Foot plate of a wafer lift's drive, in cleanroom air. Sizes in mm from the lead screw's axis: y back, z up from the legs' seats.
- Screw: housing with a 22 spigot, three M3 screws on a 35 circle. The bearings press with 85 N (550 N at a stop) on a 16.5 × 18.9 ring at z = −2.
- Screw pulley: 15 hub up to z = −4.5, forward-facing set screw at −7, teeth below −11.
- Motor: axis at y = 53.45, M4 screws on a 47.14 square; its 19 pulley passes down.
- Two legs: M4 screws at (±48, −4) and (±40, 13). Pins of 4 at (39, −5) and (49, 14) align the right one, which carries the rail.
- Rail and carriage pass through x = 26 to 54, y = −30 to −11.
- It is lowered through an opening 111 wide, ending at y = 86.
- 300 a year, without dies.

Screw and rail must run parallel, and both take their place from this plate. I mill it from 6061-T6 and cut the housing's recess, the dowel holes and the legs' seats in one set-up.

At 9.5 mm thick it stays 1.5 mm above the pulley's teeth. The recess centres the housing, and its floor carries the bearings: 550 N on 67 mm² is 8 MPa. Between legs about 88 mm apart, the same force bends the plate with 550 × 88 / 4 = 12,100 N mm. If only the strip between the recess and the motor's hole resisted, 27 mm wide without its screw hole, it would see 29 MPa.

The right front corner is cut away, 0.5 mm clear of the carriage and the rail, so that both can run past the plate. A 24 mm hole lets the motor's pulley through. The screw pulley's hub turns inside the plate, so a 3.5 mm hole from the front edge leads a key to its set screw.

CAD program (CadQuery, mm):

```python
"""Bottom plate, from the lead screw's axis; z = 0 is its underside, and the legs' seats are at z = 9.5."""

import cadquery as cq

SIDES = (-1, 1)
CLEAR = {2: 2.2, 2.5: 2.9, 3: 3.4, 4: 4.5, 5: 5.5, 6: 6.6, 8: 9}
DOWEL_D = 4
DOWEL_TIGHT = DOWEL_D - 0.02
BASE_Z = 236
BASE_T = 38
PAD_H = 2
FLANGE_Z = BASE_Z + BASE_T + PAD_H
LEG_X = (34, 53.5)
LEG_L = 253.5
LEG_Z = FLANGE_Z - LEG_L
LEG_END_SCREWS = [(48, -4), (40, 13)]
LEG_DOWELS = [(39, -5), (49, 14)]  # set the rail to the lead screw
LEG_SCREWS = [(s * x, y) for s in SIDES for x, y in LEG_END_SCREWS]
BOTTOM_T, BOTTOM_Y, BOTTOM_NOTCH, KEY_HOLE_D = 9.5, (-34, 82), (25.5, -10.5), 3.5
BOTTOM_Z = LEG_Z - BOTTOM_T
CUTTER_R = 3.2  # inside corners of milled outlines
HOUSING_CIRCLE = 35
HOUSING_SPIGOT_D = 22
HOUSING_RECESS = 2
BEARING_SHIELD = (11.5, 16.5)
BELT_Z = 8
BELT_CENTRES = 53.45
PULLEY_SCREW_Z = 7.5
MOTOR_HOLES = 47.14
PULLEY_PASS_D = 24

plate = (
    cq.Workplane("XY")
    .polyline([
        (-LEG_X[1], BOTTOM_Y[0]),
        (BOTTOM_NOTCH[0], BOTTOM_Y[0]),
        BOTTOM_NOTCH,
        (LEG_X[1], BOTTOM_NOTCH[1]),
        (LEG_X[1], BOTTOM_Y[1]),
        (-LEG_X[1], BOTTOM_Y[1]),
    ])
    .close()
    .extrude(BOTTOM_T)
    .edges(cq.selectors.NearestToPointSelector((*BOTTOM_NOTCH, BOTTOM_T / 2)))
    .fillet(CUTTER_R)
)

top = plate.faces(">Z").workplane(origin=(0, 0, 0))
plate = (
    top.pushPoints([(0, BELT_CENTRES)])
    .hole(PULLEY_PASS_D)  # lets the motor's pulley through
    .copyWorkplane(top)
    .cboreHole(BEARING_SHIELD[1], HOUSING_SPIGOT_D, HOUSING_RECESS)  # centres the housing; its floor carries the lift's weight
    .copyWorkplane(top)
    .pushPoints(LEG_SCREWS)
    .hole(CLEAR[4])
    .copyWorkplane(top)
    .pushPoints(LEG_DOWELS)
    .hole(DOWEL_TIGHT)
    .copyWorkplane(top)
    .center(0, BELT_CENTRES)
    .rarray(MOTOR_HOLES, MOTOR_HOLES, 2, 2)
    .hole(4)
    .copyWorkplane(top)
    .polarArray(HOUSING_CIRCLE / 2, 90, 360, 3)
    .hole(3)
)

plate = (
    plate.faces("<Y")
    .workplane(origin=(0, 0, BELT_Z + PULLEY_SCREW_Z - BOTTOM_Z))
    .hole(KEY_HOLE_D, -BOTTOM_Y[0])  # a key reaches the pulley's set screw
)

result = plate
```
